Two ceramic heating plates lie on heat paste in the underside of an aluminium block. Design the part that keeps them pressed on. The datum is the centre of the underside, with y along the block's 144 mm length.

- Each heater is 70 mm long in x and 20 mm wide in y, centred at y = ±34 mm. It stands 0.6 mm proud of the block.
- The block has M3 threads at x = 0, y = 0 and ±68 mm.
- Press each heater with at least 10 N, also after years of heating to 110 °C and cooling.
- Keep clear of a cut-out that begins at x = 17 mm and of the heaters' leads from x = 27 mm.
- A fan blows at this face; cover little of it.
- 1,500 a year.

The ceramic is brittle and the paste thins with time, so the heaters need a spring and not a rigid bar. One flat strip does for both: three screws pull it down between and beyond the heaters, and it bows over their 0.6 mm.

It is 14 mm wide and 0.8 mm thick. Taken as held flat at the middle screw and free to tilt at the outer one, over a span of 68 mm, it bears on each heater's inner edge, 24 mm from the middle screw, and presses with 179 x E x I x 0.6 / 68³, about 39 N. Bending beside the middle hole is then 440 MPa or more. Soft stainless steel would take a set there, so I use spring-hard 301.

The strip is as long as the block, 144 mm. Its edges at x = ±7 mm clear the cut-out by 10 mm and leave most of the face to the air. It is laser cut and stays flat; the screws do the bending.

CAD program (CadQuery, mm):

```python
"""Heater clamp, drawn flat and upside down: z = 0 is the block's underside, and z points away from the block."""

import cadquery as cq

CLEAR = 3.4
BLOCK = (84, 144, 38)
PITCH = 17
CLAMP_T = 0.8
CLAMP_HOLES = [(0, k * PITCH) for k in (-4, 0, 4)]
x = 14
y = BLOCK[1]
z = CLAMP_T
corner = 2
holes = CLAMP_HOLES
d = CLEAR

result = (
    cq.Workplane("XY")
    .box(x, y, z, centered=(True, True, False))
    .edges("|Z")
    .fillet(corner)
    .faces("<Z")
    .workplane(origin=(0, 0, 0), invert=True)
    .pushPoints(holes)
    .circle(d / 2)
    .cutThruAll()
)
```
